We need the shaft that takes a gear motor's torque into the belt pulley of a linear axis. Positions are measured from the pulley's middle, positive toward the motor.

- Pulley: 77 wide, bore 45, aluminium, fitted warm from the far end; keyway for a 14 x 9 x 70 key.
- Bearings: 35 x 100 x 25, starting at +66.5 and at -68. The far one is held by a 35 mm circlip.
- Outside the motor-side bearing: a ring 10 long, then a sleeve 24 long, shrunk on at 35.
- Journal: 35 h7, from +125.5 to +190.5, keyway 10 wide.
- The shaft enters through a 62 mm hole and must end before -102.
- Load: 15,750 N across the pulley and 367 N m, reversing in every cycle, at up to 75 °C.
- 300 a year.

Reversing torque and two keyways make fatigue the question, so the shaft is turned from heat-treated 42CrMo4 and ground on its seats. At the journal's keyway a 30 mm core remains: 367,000 / (π x 30³ / 16) = 69 MPa of shear. Under the pulley the belt bends the shaft with about 476 N m, or 79 MPa on a core of 39.5.

The pulley's seat is 45.08, so that the warm pulley shrinks on and carries torque by friction, with the key as a reserve. Beyond the seat the shaft drops to 44.5, which leads it into the bore. A 52 mm collar stops the pulley on one face and the motor-side bearing on the other, and still passes the 62 mm hole.

The bearing seats are 35.01 for a light press, and the journal is just under 35. Shoulders have fillets of 0.8. The tail ends at -98.5, just past the circlip groove.

The part in FreeCAD (millimetres):

```python
"""Drive shaft. Z runs from the pulley's middle toward the journal; both keyways look along X."""

import math
import FreeCAD as App
import Part
from FreeCAD import Vector

lead_in = 0.5
frame_w = 165
side = frame_w / 2
pulley_w = 77
pulley_bore = 45
bearing_float = 1.5
drive_bearing, drive_bearing_y = (35, 100, 25, 58, 86), 66.5  # 6407: bore, outside, width, inner and outer shoulder
journal_d, journal_l, journal_reach = 35, 65, 108  # 35 h7
journal_end = side + journal_reach
journal_key = (10, 5, 56)  # keyway to DIN 6885: width, depth, length
pulley_key = (14, 5.5, 70)
shaft_collar_d, shaft_tail, shaft_fillet = 52, 98.5, 0.8
seat_over = 0.01
pulley_grip = 0.08  # the pulley is shrunk on at 150 C; the loosest fit still carries 580 N m by friction at 75 C
hub_lead_d = 44.5  # the shaft beyond the pulley's seat, which leads it into the warm bore
thrust_t = 10
bearing_face_y = drive_bearing_y + drive_bearing[2]
far_bearing_y = drive_bearing_y + bearing_float
far_face_y = far_bearing_y + drive_bearing[2]
sleeve_y = bearing_face_y + thrust_t
sleeve_l = journal_end - journal_l - sleeve_y
CLIPS = {35: (33, 1.5, 1.6, 3.9), 80: (83.5, 2.5, 2.65, 7), 100: (103.5, 3, 3.15, 8.4)}


def turned(corners):
    """The half section of a turned piece, from corners (radius, z) or (radius, z, fillet); filleted corners are square."""
    points = [Vector(c[0], 0, c[1]) for c in corners]
    ends, arcs = [], []
    for i, c in enumerate(corners):
        p = points[i]
        if len(c) > 2:
            u = (points[i - 1] - p).normalize() * c[2]
            v = (points[(i + 1) % len(points)] - p).normalize() * c[2]
            ends.append((p + u, p + v))
            arcs.append(Part.Arc(p + u, p + (u + v) * (1 - math.sqrt(0.5)), p + v).toShape())
        else:
            ends.append((p, p))
            arcs.append(None)
    edges = []
    for i, arc in enumerate(arcs):
        edges.append(Part.LineSegment(ends[i - 1][1], ends[i][0]).toShape())
        if arc:
            edges.append(arc)
    return Part.Face(Part.Wire(edges))


def clip_groove(size, seat_r, z, way):
    """The corners of a circlip groove that begins at z, in rising order."""
    low, high = sorted((z, z + way * CLIPS[size][2]))
    return [(seat_r, low), (CLIPS[size][0] / 2, low), (CLIPS[size][0] / 2, high), (seat_r, high)]


def slot(width, length, x, z):
    """A round-ended slot along Z, centred at height z on the plane at x."""
    r, h = width / 2, (length - width) / 2
    a, b = Vector(x, -r, z - h), Vector(x, r, z - h)
    c, d = Vector(x, r, z + h), Vector(x, -r, z + h)
    return Part.Face(Part.Wire([
        Part.Arc(a, Vector(x, 0, z - h - r), b).toShape(),
        Part.LineSegment(b, c).toShape(),
        Part.Arc(c, Vector(x, 0, z + h + r), d).toShape(),
        Part.LineSegment(d, a).toShape(),
    ]))


seat_r, hub_r, journal_r = drive_bearing[0] / 2 + seat_over / 2, (pulley_bore + pulley_grip) / 2, journal_d / 2 - 0.005
journal_key_z = journal_end - journal_l / 2
keyways = [(pulley_key, pulley_bore, 0), (journal_key, journal_d, journal_key_z)]
shaft_bevel, journal_bevel = 1, 1.5

b, collar_r, lead_r = shaft_bevel, shaft_collar_d / 2, hub_lead_d / 2
profile = turned([(0, -shaft_tail), (seat_r - b, -shaft_tail), (seat_r, b - shaft_tail), *clip_groove(35, seat_r, -far_face_y, -1),
                  (seat_r, -far_bearing_y, shaft_fillet), (lead_r - lead_in, -far_bearing_y), (lead_r, lead_in - far_bearing_y), (lead_r, -pulley_w / 2 - 2 * b), (hub_r, -pulley_w / 2),
                  (hub_r, pulley_w / 2, shaft_fillet), (collar_r, pulley_w / 2), (collar_r, drive_bearing_y - lead_in), (collar_r - lead_in, drive_bearing_y),
                  (seat_r, drive_bearing_y, shaft_fillet), (seat_r, sleeve_y + sleeve_l), (journal_r, sleeve_y + sleeve_l + b),
                  (journal_r, journal_end - journal_bevel), (journal_r - journal_bevel, journal_end), (0, journal_end)])
shaft = profile.revolve(Vector(0, 0, 0), Vector(0, 0, 1), 360)
for (width, depth, length), d, z in keyways:
    shaft = shaft.cut(slot(width, length, d / 2 - depth, z).extrude(Vector(depth + 1, 0, 0)))

result = shaft
Part.show(result)
```
